- Carries heat from a transceiver chip to the metal roof of a closed module that has no airflow.
- Chip: 5 x 5 mm, flat top, 0.65 W.
- Roof: a nest 5.5 mm square with 0.5 mm corner radii and 0.6 mm deep; its floor is 1.15 mm above the chip's top.
- The chip should run no more than about 15 K above the roof.
- Heights of chip, board and casting vary by a tenth or two, and contact must hold through that without straining the solder joints.
- It goes into the upturned nest by hand, before the board comes down on it.
- Case temperature 0 to 70 °C; 500,000 a year.

The gap varies, so the filler must be soft and start thicker than the gap. I use filled silicone sheet, 1.5 thick, which the closed module squeezes by 0.35 to 1.15. A gap a tenth or two larger still leaves it pressed.

It is 5.0 square, to cover the whole chip and drop into the nest with 0.25 to spare on each side. Squeezed, it can bulge into the open space below the nest's rim.

With a grade of 3 W/mK, 1.15 mm over 25 mm² is about 15 K/W. At 0.65 W that is 10 K, inside the 15 K allowed.

A steel-rule die cuts it from sheet. The corners have a radius of 0.5, like the nest's.

The part in CadQuery (millimetres):

```python
"""Thermal pad."""

import cadquery as cq

PAD_W = 5.0
PAD_T = 1.5
PAD_R = 0.5

result = (
    cq.Workplane("XY")
    .rect(PAD_W, PAD_W)
    .extrude(PAD_T)
    .edges("|Z")
    .fillet(PAD_R)
)
```
